Water that runs aft over the foredeck of a one-metre model sailboat should be turned to the sides before it reaches the hatch. A V-shaped barrier does this, with its point forward. Design one arm; the other is its partner across the centreline.

- The arm starts on the centreline and runs aft and outboard at 45°. Along it, the deck's edge is 160 mm from the point.
- A 0.6 mm cord, the jib's sheet, crosses the arm's line 120 mm from the point, about 4 mm above the deck. It runs almost fore and aft, at 37° to the arm, and must slide freely.
- The boom swings 60 mm above the deck.
- Water arrives at about 1 m/s, which is 500 Pa.
- The deck is painted plywood, bare where something is bonded to it.
- Sun and rain all season. Two arms a year.

At 500 Pa an arm of 154 × 8 mm takes only 0.6 N, so strength isn't the question; weather is. I saw the arm from mahogany, which stands wetting well, and varnish it. A strip 4 mm thick gives enough foot for an epoxy bond along its whole length.

At 154 mm it stops just short of the deck's edge, where the water runs off. The inner end is mitred at 45°, so the two arms close on the centreline without a gap.

The cord needs a hole, not a notch in the top edge, or a slack sheet could jump out. It crosses 4 mm of wood at 37° and so shifts 4 / tan 37° = 5.3 mm along the arm. A milled slot 10 mm long and 3 mm high, centred 4 mm above the deck, passes it clear of the rounded ends.

The model, in CadQuery:

```python
"""Breakwater: x runs along the arm from its point on the centreline, y toward its forward face, and z = 0 is at mid-height, 4 mm above the deck."""

import math
import cadquery as cq

BREAKWATER_X, BREAKWATER_L, BREAKWATER_T, BREAKWATER_H, BREAKWATER_ANGLE = 668, 154, 4, 8, 45
JIB_LEAD_X, JIB_LEAD_Y = 435, 106  # on the side decks, where the jib's sheets go below
SHEET_EYE_X, SHEET_EYE_Y = 633, 78  # they lead the jib's sheets down from the clew, ahead of mast and shrouds
SHEET_SLOT = (10, 3)  # in the breakwater, for a sheet's run from its eye to its fairlead
sin, cos, tan = (lambda a, f=f: f(math.radians(a)) for f in (math.sin, math.cos, math.tan))
SHEET_SLANT = (JIB_LEAD_Y - SHEET_EYE_Y) / (SHEET_EYE_X - JIB_LEAD_X)
SHEET_SLOT_AT = (SHEET_EYE_Y - SHEET_SLANT * (BREAKWATER_X - SHEET_EYE_X)) / (sin(BREAKWATER_ANGLE) - SHEET_SLANT * cos(BREAKWATER_ANGLE))  # along the breakwater

mitre = BREAKWATER_T / 2 / tan(BREAKWATER_ANGLE)
board = (
    cq.Workplane("XY")
    .polyline([(mitre, -BREAKWATER_T / 2), (BREAKWATER_L, -BREAKWATER_T / 2), (BREAKWATER_L, BREAKWATER_T / 2), (-mitre, BREAKWATER_T / 2)])
    .close()
    .extrude(BREAKWATER_H / 2, both=True)
)
slot = (
    cq.Workplane("XZ")
    .center(SHEET_SLOT_AT, 0)
    .slot2D(*SHEET_SLOT)
    .extrude(BREAKWATER_T, both=True)
)

result = board.cut(slot)
```
